- Main deck of a light quadcopter frame, clamped between four arms below and eight standoffs above. Datum: frame centre, nose toward -y, mm.
- Standoffs: 3.6 in diameter, at (±21.25, ±12.75) and (±16, ±47.25), with M2 screws from below.
- Bought M2 press nuts at (±6.8, ±5.2): knurled shank 3.28 in mean diameter and 1.4 long. Each may be pulled down with 375 N.
- Circuit boards: M2 holes on 20 and 25.5 squares, centred at y = -25.5, 0 and 25.5.
- Two upright camera plates, 2.8 thick, at x = ±11.6. Each has a tenon from y = -42 to -45.3 and a foot from y = -51.7 forward. They fit by hand, without rocking.
- The camera's lower corner swings on a 14.9 radius about y = -61.6, 14.5 above the deck.
- Propellers sweep a 44.45 radius about (±65.5, ±47.25).
- 3,000 a year, cheap and light.

The press nut's 1.4 mm shank sets the thickness: a 1.5 mm sheet holds all of it. Phenolic laminate is light and cheap, and routing cuts the whole outline with its windows. The nut holes are 3.25 mm, so the knurled shank is 0.03 mm tight at its mean size, and its flange on top takes the downward pull.

Lobes of 3.4 mm radius surround the standoff screws. At the ends they reach x = 19.4, which is 1.65 mm short of the propellers. Windows between the ribs save mass. Neighbouring 25.5 mm squares share holes, so 20 holes serve all the board places.

Each camera plate straddles a bridge between a closed slot and an open one. The bridge is 6.3 mm long for a gap of 6.4 mm, and the slots are 2.9 mm wide. A router can't cut square inner corners, so these are relieved with small circles. The front edge stops at y = -57.2, so the camera's corner dips ahead of it.

The part in build123d (millimetres):

```python
"""Middle plate. The long deck on the arms, with three places for boards."""

from math import asin, atan2, degrees, radians, sin, sqrt
from build123d import *

MIDDLE_T = 1.5
CLEAR_D = 2.2  # ISO 273, fine
NUT_HOLE_D = 3.25
MOTOR = Vector(131 / 2, 94.5 / 2)
STACK_SMALL, STACK_LARGE = 20, 25.5  # standard hole squares of flight controllers and video units
STACK_YS = (-STACK_LARGE, 0, STACK_LARGE)
MID_POST = Vector(21.25, STACK_LARGE / 2)
END_POST = Vector(16, MOTOR.Y)
DIAGONAL = degrees(atan2(MID_POST.Y, MID_POST.X))
CLAMP_AT = Vector(6.8, 5.2)  # amid the middle plate's rib
QUARTERS = ((1, 1), (-1, 1), (-1, -1), (1, -1))
LOBE_R = 3.4
WAIST_R = 23.3
TAIL_R = 50
WINDOW_R = 1
SIDE_WINDOW_RIB = 3  # from the diagonal
MIDDLE_SIDE_WINDOW_X = 14.1
SIDE_WINDOW_R = 31
DIAMOND = 8.6  # centre to corner
STACK_RIB = STACK_LARGE / 2 - DIAMOND
STACK_BAND = 4.7  # between the waist and a stack's side window
END_WINDOW_X, REAR_WINDOW_Y, FRONT_WINDOW_Y = 8.1, 41.8, 43.5
SPINE_W = 3.8
CHIN_Y, CHIN_CORNER_X, CHIN_R = -57.2, 15.3, 4
CHIN_ARCH_Y, CHIN_ARCH_R = -60.4, 9.6
CAGE_W = 26
CHEEK_T = 2.8
CHEEK_X = (CAGE_W - CHEEK_T) / 2
SIDE_PLAY = 0.05
BRIDGE_PLAY = 0.05  # a side: tenon and foot slip over the middle plate's bridge by hand
SLOT_W = CHEEK_T + 2 * SIDE_PLAY
RELIEF_R = 0.9
TAB_RELIEF_R, TAB_RELIEF_IN = 0.8, (0.25, 0.7)
SEAT = 51.7  # where the plate's foot meets the end of its open slot
TENON_FROM = 42
TENON_TO = 45.3
TENON_REAR_PLAY = 0.4  # the foot takes a blow from the front


def polar(centre, length, angle):
    return Vector(centre) + Vector(length, 0).rotate(Axis.Z, angle)


def heading(a, b):
    return degrees(atan2(b.Y - a.Y, b.X - a.X))


def image(point, sx, sy):
    return Vector(sx * point.X, sy * point.Y)


def four(point):
    return [image(point, *signs) for signs in QUARTERS]


def flank(centre, radius, angle):
    return polar(centre, radius, angle - 90), angle


def tangent(first, second):
    """The flank from one circle to the next."""
    (a, ra), (b, rb) = first, second
    lean = (rb - ra) / (b - a).length
    lean = round(lean) if abs(lean) > 1 - 1e-9 else lean
    return flank(a, ra, heading(a, b) - degrees(asin(lean)))


def blend(first, second, radius):
    """The circle that rounds the corner between two flanks."""
    (a, from_angle), (b, to_angle) = first, second
    a, b = polar(a, radius, from_angle + 90), polar(b, radius, to_angle + 90)
    run = (b - a).length * sin(radians(to_angle - heading(a, b))) / sin(radians(to_angle - from_angle))
    return polar(a, run, from_angle), radius


def bridge(a, b, lobe, radius):
    """The circle that touches two equal lobes: a hollow between them, or a bow round both."""
    rise = sqrt((radius - lobe) ** 2 - (b - a).length ** 2 / 4)
    return polar((a + b) / 2, rise, heading(a, b) + (90 if radius > 0 else -90)), radius


def both_sides(circles):
    """The circles of the side x > 0, then their mirror images."""
    return circles + [(image(c, -1, 1), r) for c, r in reversed(circles) if abs(c.X) > 1e-6]


def outline(circles):
    """The face inside the arcs of these circles and the tangents between them."""
    ways = [tangent(a, b)[1] for a, b in zip(circles, circles[1:] + circles[:1])]
    edges = []
    for k, (centre, radius) in enumerate(circles):
        come, go = ways[k - 1], ways[k]
        end = polar(centre, radius, go - 90)
        if radius:
            turn = (go - come) % 360 if radius > 0 else -((come - go) % 360)
            edges.append(Edge.make_three_point_arc(polar(centre, radius, come - 90), polar(centre, radius, come + turn / 2 - 90), end))
        start = polar(*circles[(k + 1) % len(circles)], go - 90)
        if (start - end).length > 1e-5:
            edges.append(Edge.make_line(end, start))
    return Face(Wire(edges))


WAIST = bridge(MID_POST, END_POST, LOBE_R, -WAIST_R)[0]


def body_side(mid_waist):
    """Lobes and waists of a long plate on the side x > 0, from the front standoff to the tail."""
    front_post, front_mid = image(END_POST, 1, -1), image(MID_POST, 1, -1)
    return [
        (front_post, LOBE_R), (image(WAIST, 1, -1), -WAIST_R),
        (front_mid, LOBE_R), bridge(front_mid, MID_POST, LOBE_R, -mid_waist),
        (MID_POST, LOBE_R), (WAIST, -WAIST_R),
        (END_POST, LOBE_R), bridge(END_POST, image(END_POST, -1, 1), LOBE_R, -TAIL_R),
    ]


def wedge_window(apex, half_angle, centre, radius):
    """Two windows, left and right: a wedge that opens outward, ended by an arc."""
    with BuildSketch(mode=Mode.PRIVATE) as window:
        Polygon(apex, polar(apex, STACK_LARGE / 2, -half_angle), polar(apex, STACK_LARGE / 2, half_angle), align=None)
        with Locations(centre):
            Circle(radius, mode=Mode.SUBTRACT)
        fillet(window.vertices(), WINDOW_R)
        mirror(about=Plane.YZ)
    return window.sketch


def side_windows(outer_x):
    return wedge_window(Vector(SIDE_WINDOW_RIB / sin(radians(DIAGONAL)), 0), DIAGONAL, (outer_x + SIDE_WINDOW_R, 0), SIDE_WINDOW_R)


def mortises(rear, front):
    """Two slots for the camera plates, relieved at the corners."""
    with BuildSketch(mode=Mode.PRIVATE) as slots:
        with Locations((0, -(rear + front) / 2)), GridLocations(2 * CHEEK_X, 0, 2, 1):
            Rectangle(SLOT_W, front - rear)
            with GridLocations(SLOT_W - 2 * TAB_RELIEF_IN[0], front - rear - 2 * TAB_RELIEF_IN[1], 2, 2):
                Circle(TAB_RELIEF_R)
    return slots.sketch


POSTS = four(MID_POST) + four(END_POST)
STACK_HOLES = sorted({(x, y + dy) for y in STACK_YS for square in (STACK_SMALL, STACK_LARGE) for x, dy, _ in four(Vector(square / 2, square / 2))})

chin_corner = Vector(CHIN_CORNER_X, CHIN_Y)
chin = blend((chin_corner, 0), tangent((chin_corner, 0), (image(END_POST, 1, -1), LOBE_R)), CHIN_R)
window_apex = STACK_LARGE + STACK_RIB
slot_end = BRIDGE_PLAY - SEAT
with BuildPart() as plate:
    with BuildSketch():
        add(outline(both_sides([chin, *body_side(WAIST_R)])))
        with Locations((0, CHIN_ARCH_Y)):
            Circle(CHIN_ARCH_R, mode=Mode.SUBTRACT)
        add(mortises(TENON_FROM - TENON_REAR_PLAY, TENON_TO + BRIDGE_PLAY), mode=Mode.SUBTRACT)
        # Open slots for the camera plates' feet, relieved at the corners
        with Locations((CHEEK_X, slot_end), (-CHEEK_X, slot_end)):
            Rectangle(SLOT_W, slot_end - CHIN_ARCH_Y, align=(Align.CENTER, Align.MAX), mode=Mode.SUBTRACT)
            with Locations((0, -RELIEF_R)), GridLocations(SLOT_W, 0, 2, 1):
                Circle(RELIEF_R, mode=Mode.SUBTRACT)
        add(side_windows(MIDDLE_SIDE_WINDOW_X), mode=Mode.SUBTRACT)
        with GridLocations(0, STACK_LARGE, 1, 2):
            RectangleRounded(DIAMOND * sqrt(2), DIAMOND * sqrt(2), WINDOW_R, rotation=45, mode=Mode.SUBTRACT)
        for way in (1, -1):
            add(wedge_window(Vector(STACK_RIB, way * STACK_LARGE), 45, image(WAIST, 1, way), WAIST_R + STACK_BAND), mode=Mode.SUBTRACT)
        with BuildSketch(mode=Mode.SUBTRACT) as ends:
            for way, base in ((1, REAR_WINDOW_Y), (-1, FRONT_WINDOW_Y)):
                knee, corner = Vector(END_WINDOW_X, window_apex + END_WINDOW_X), Vector(END_WINDOW_X, base)
                Polygon((0, way * window_apex), image(knee, way, way), image(corner, way, way), image(corner, -way, way), image(knee, -way, way), align=None)
            Rectangle(SPINE_W, END_POST.Y, align=(Align.CENTER, Align.MAX), mode=Mode.SUBTRACT)
            fillet(ends.vertices(), WINDOW_R)
    extrude(amount=MIDDLE_T)
    with Locations(*POSTS, *STACK_HOLES):
        Hole(CLEAR_D / 2)
    with Locations(*four(CLAMP_AT)):
        Hole(NUT_HOLE_D / 2)

result = plate.part
```
